A serving robot has sprung castors, and each castor's 14 mm aluminium post must slide up and down through the robot's 12 mm plywood deck without grease. Taking the deck's underside as zero, the post's 28 mm foot has its top face 33 mm below in the running position, and a 24 mm washer on the post's upper end lies 14 mm above; the post must stop hard after 4 mm of rise and 2 mm of drop. A coil spring of at least 21.4 mm inside and at most 27 mm outside diameter works at 29 mm length between the foot and this part, pressing with up to 30 N, while a blow on the robot can drive the foot up with 300 N; 10 are needed a year.

One turned piece can be bearing, spring seat and both stops. Acetal slides dry on aluminium and turns easily, which suits ten a year.

The sleeve is 41 mm long. Its lower end lies 29 below the deck's underside, 4 above the foot. Its upper end is flush with the deck's top, 2 below the washer. The bore is 14.15, so over that length the post can lean only about 0.2 degrees. The outside is 20 mm, which leaves the spring room to move around it.

A 4 mm flange, 46 across, bears against the deck's underside and seats the spring. In a blow the foot pushes the flange into the wood, so its three screws aren't loaded. The 300 N falls on about 100 mm² of end face, or 3 MPa, which acetal takes easily. In the drop, the washer's push and the spring's balance within the part, but for the castor's own weight.

The model, in FreeCAD:

```python
"""Castor guide. It stands as in the robot, with z up from its lower end, so the deck's underside is at z = 29. DECK_Z, CASTOR_H and GUIDE_Z are heights above the floor."""

import math
import FreeCAD as App
import Part
from FreeCAD import Vector

PLY = 12
CLEAR = {2.9: 3.2, 3: 3.4, 3.5: 3.8, 4: 4.5, 5: 5.5, 10: 10.5}
LEAD_IN = 0.5
CASTOR_H = 52
CASTOR_RISE = 4
CASTOR_POST_D = 14
CASTOR_FOOT = 6
GUIDE_D, GUIDE_FLANGE_D, GUIDE_FLANGE, GUIDE_SCREW_R, GUIDE_PLAY = 20, 46, 4, 19, 0.15
DECK_Z = 91
DECK_TOP = DECK_Z + PLY
GUIDE_Z = CASTOR_H + CASTOR_FOOT + CASTOR_RISE
GUIDE_L = DECK_TOP - GUIDE_Z


def bolt_circle(radius, first, count=3):
    return [(radius * math.cos(a), radius * math.sin(a)) for a in (math.radians(first + 360 * k / count) for k in range(count))]


GUIDE_HOLES = bolt_circle(GUIDE_SCREW_R, 90)

guide = Part.makeCylinder(GUIDE_D / 2, GUIDE_L)
flange = Part.makeCylinder(GUIDE_FLANGE_D / 2, GUIDE_FLANGE, Vector(0, 0, GUIDE_L - PLY - GUIDE_FLANGE))
guide = guide.fuse(flange).removeSplitter()
guide = guide.cut(Part.makeCylinder((CASTOR_POST_D + GUIDE_PLAY) / 2, GUIDE_L)).removeSplitter()
rings = [e for e in guide.Edges if min(abs(e.CenterOfMass.z), abs(e.CenterOfMass.z - GUIDE_L)) < 1e-4]
guide = guide.makeChamfer(LEAD_IN, rings)
guide = guide.cut([Part.makeCylinder(CLEAR[2.9] / 2, GUIDE_L, Vector(x, y, 0)) for x, y in GUIDE_HOLES])

result = guide
Part.show(result)
```
